Behind a clear plastic door pane of 194 x 725 x 4 mm, bonded on with tape, goes a border that stiffens it and takes its fittings while leaving the view open. Measured from the hinge axis, 8 mm outside the pane's edge, the hinge profile's M3 screws come at 17 mm, at mid-height and ±170 and ±340 mm. On a line 355.5 mm above mid-height come a pull's M3 screws at 83 and 175 mm, a drive lug's at 57 and 83 mm, and magnets of 8 x 4 mm at 162 mm and 6 x 3 mm at 196 mm. A hand may hold the leading edge back with 21 N while the lug, 70 mm out, drives; 1,200 are needed yearly, for left and right leaves alike.

A flat ring cut from one plate has no corner joints and gives the tape an even seat, so I laser-cut it from 4 mm aluminium 6061-T6 and paint it black. Four millimetres takes the larger magnet flush and gives M3 a thread of eight turns.

The border is 20 mm wide at the hinge, for the profile's flange and screws, 12 mm at the leading edge and 16 mm at top and bottom. That leaves a view of 162 x 693 mm.

The top rail works hardest. With 21 N held at the edge, it bends with 2.5 N m at the screw hole 83 mm from the axis. There 12.6 x 4 mm remains, so the stress is about 75 MPa even without help from the pane.

That hole is a plain 3.4 mm, so one long screw can pass through lug and frame into the pull. A flat plate can be turned over, so one piece serves both hands.

The part in CadQuery (millimetres):

```python
"""Door frame. The origin is the plate's middle, 105 mm from the hinge axis; x points toward that axis and y up."""

import cadquery as cq

CAB_Z = 235
HEADER_H = 85  # header and sill alike
SILL_Z = CAB_Z + HEADER_H
HINGE_X = 204
HINGE_COLLAR = (11, 1)
DOOR_H = 725
DOOR_MID = SILL_Z + HINGE_COLLAR[1] + 1 + DOOR_H / 2  # the flange of its lower bush stands on the pin's collar
LEAF_X = (2, 196)  # from the centre line
BORDER_T = 4
BORDER = (12, 20, 16)
STILE_SCREW_X = 17
STILE_SCREW_ZS = range(-340, 341, 170)
TOP_RAIL_Z = 1040
PULL_X = 75
PULL_PITCH = 92
SENSOR_X = 8
SENSOR_MAGNET = (6, 3)
CATCH_X = 42
CATCH_MAGNET = (8, 4)
LUG_X = 134
LUG_PITCH = 26
SIDES = (1, -1)


def rounded(w, h, r, centre=(0, 0)):
    return cq.Workplane("XY").box(w, h, BORDER_T).edges("|Z").fillet(r).translate((*centre, 0))


LEAF_W, LEAF_MID, RAIL_UP = LEAF_X[1] - LEAF_X[0], sum(LEAF_X) / 2, TOP_RAIL_Z - DOOR_MID
PULL_HOLES = [(PULL_X + s * PULL_PITCH / 2 - LEAF_MID, RAIL_UP) for s in SIDES]


def door_border():
    meeting, hinge, rail = BORDER
    return rounded(LEAF_W, DOOR_H, 1).cut(
        rounded(LEAF_W - meeting - hinge, DOOR_H - 2 * rail, 2, centre=((meeting - hinge) / 2, 0))
    )


frame = (
    door_border()
    .faces(">Z")
    .workplane(origin=(0, 0, 0))
    .pushPoints(PULL_HOLES)
    .hole(3.4)
    .pushPoints(
        [(HINGE_X - STILE_SCREW_X - LEAF_MID, z) for z in STILE_SCREW_ZS]
        + [(LUG_X + LUG_PITCH / 2 - LEAF_MID, RAIL_UP)]
    )
    .hole(3)
)
for x, (d, _) in ((SENSOR_X, SENSOR_MAGNET), (CATCH_X, CATCH_MAGNET)):
    frame = frame.pushPoints([(x - LEAF_MID, RAIL_UP)]).hole(d + 0.1)

result = frame
```
